One rod runs the whole width of a chopper under its knife bank. It draws the bank along and, when a wing nut is tightened, clamps it. Sizes are from the machine's middle.

The rod passes 12.6 mm holes in the bank's end plates at 609 to 616 mm each side, then 12.6 mm slots in the guide plates at 629 to 634 mm. At the left it screws into an M12 boss between 634 and 647 mm; a link plate follows to 653.4 mm, then an M12 lock nut 14.4 mm high. At the right the wing nut, with 22 mm of M12 thread, bears on a link at 653.4 mm. It must back off 30 mm without losing any thread.

Clamping force is 4 kN, and the links pull sideways with 150 N in all. The rod goes in from the left, when the bank and the guide plates are already in place. It lives in wet straw, and the nut is worked by hand all season. 120 a year.

Because it is threaded through from the left, nothing on the rod to the right of its boss may be larger than the 12.6 mm holes. So it is plain 12 mm bright bar from end to end, 1,388 mm long, cut, threaded M12 x 1.75 at both ends and zinc plated.

C45 is chosen for the thread that the wing nut wears. The load itself is modest: 4,000 N / 84.3 mm² = 47 MPa at the thread.

The left end reaches 673 mm from the middle, 5 mm past the lock nut. Its 42 mm of thread starts inboard of the boss, so the boss is filled.

The right end reaches 715 mm. With the nut seated, 39.6 mm remain beyond its tapped hub, so it can back off 30 mm on full thread. The 72 mm of thread starts 10 mm inboard of the link's face, so the nut never runs out of thread when tightened. Both ends have 1 mm chamfers to start the nuts.

The part in OpenSCAD (millimetres):

```openscad
// Tension rod.

$fn = 96;

ROD_D = 12;
ROD_CHAMFER = 1;
TENSION_ENDS = [-673, 715];

module tension_rod() {
    r = ROD_D / 2;
    rotate_extrude()
        polygon([
            [0, TENSION_ENDS[0]],
            [r - ROD_CHAMFER, TENSION_ENDS[0]],
            [r, TENSION_ENDS[0] + ROD_CHAMFER],
            [r, TENSION_ENDS[1] - ROD_CHAMFER],
            [r - ROD_CHAMFER, TENSION_ENDS[1]],
            [0, TENSION_ENDS[1]]
        ]);
}

tension_rod();
```
